On the outer side of a robot's cast aluminium link there is a round opening of 150 mm. Fitters reach through it to tighten the joint's screws. Once the arm is built, this part shuts it.

The opening's rim is a flat milled face about 174 mm across. It has six M5 threads, 11 mm deep and evenly spaced on a 161 mm circle about the opening's centre. Nothing inside reaches the rim's plane. Liquid gasket goes between the faces.

Coolant splash and jets (IP65) strike it, and it swings with the link, so it should be light. It carries no load beyond a hand leaning on it. It comes off only for repairs. We build 1,500 robots a year, with one each.

A flat disc is enough, since nothing stands out of the opening. It is laser cut from 5052-H32 sheet and painted. A moulded or pressed cover would need a tool for a part that the laser cuts in one pass.

The disc is 174 mm across, flush with the rim, so no edge stands out to catch a sleeve. It overlaps the opening by 12 mm all round, which gives the gasket its face.

Six holes of 5.5 mm lie on the 161 mm circle. They leave 87 − 80.5 − 2.75 = 3.75 mm to the outer edge, and 2.75 mm of sealing face between each hole and the opening. The sheet is 3 mm thick: it has to stay flat between screws that stand 80 mm apart. It weighs about 0.19 kg.

CAD program (CadQuery, mm):

```python
"""Shoulder cover."""

import cadquery as cq

CLEAR = {3: 3.4, 4: 4.5, 5: 5.5, 6: 6.6, 8: 9, 10: 11, 12: 13.5}  # ISO 273 medium
COVER_THICK = 3
SHOULDER_COVER = 174
SHOULDER_COVER_RING = (161, 6)


def round_cover(diameter, pcd, count):
    return (
        cq.Workplane("XY")
        .circle(diameter / 2)
        .polarArray(pcd / 2, 0, 360, count)
        .circle(CLEAR[5] / 2)
        .extrude(COVER_THICK)
    )


result = round_cover(SHOULDER_COVER, *SHOULDER_COVER_RING)
```
